A welded machine base stands on levelling feet. This part passes the load of one foot into the base tube above it.

- The tube is steel, 80 mm square with 5 mm walls and outer corner radii of 10 mm. Its underside has a 32 mm hole on the foot's axis.
- The foot screws into a steel boss on the same axis. The boss has a 40 mm flange below the part and a neck of 29.6 mm diameter that rises 21 mm above the flange.
- The part must hold the neck upright and be permanently joined to tube and boss.
- Load: 5 kN upward through the flange, which is the loaded machine standing on three feet.
- Indoor use; the base is painted as a whole.
- 40 a year.

The plate has to spread 5 kN from a 40 mm flange around a hole in a thin tube wall. A flat piece of weldable S235 does this. It is laser cut, and it is powder coated together with the base after welding.

Across the tube it is 60 mm wide, which is the flat left between the two 10 mm corner radii, so it lies flush and leaves a ledge for the weld. Along the tube it is 80 mm long.

The central hole is 30 mm, 0.4 mm larger than the boss's neck. The 12 mm thickness guides more than half of the 21 mm neck and keeps the boss square while it is welded. The flange bears on π/4 × (40² − 30²) = 550 mm², so the pressure is only 9 MPa. The corners have a 3 mm radius.

The model, in CadQuery:

```python
"""Foot plate."""

import cadquery as cq

BASE = 80
WALL = 5
LUG = 12  # foot plates and pivot lugs
FOOT_BOSS_D = 30


result = (
    cq.Workplane("XY")
    .box(BASE, BASE - 4 * WALL, LUG)
    .edges("|Z")
    .fillet(3)
    .faces(">Z")
    .workplane(centerOption="CenterOfBoundBox")
    .hole(FOOT_BOSS_D)
)
```
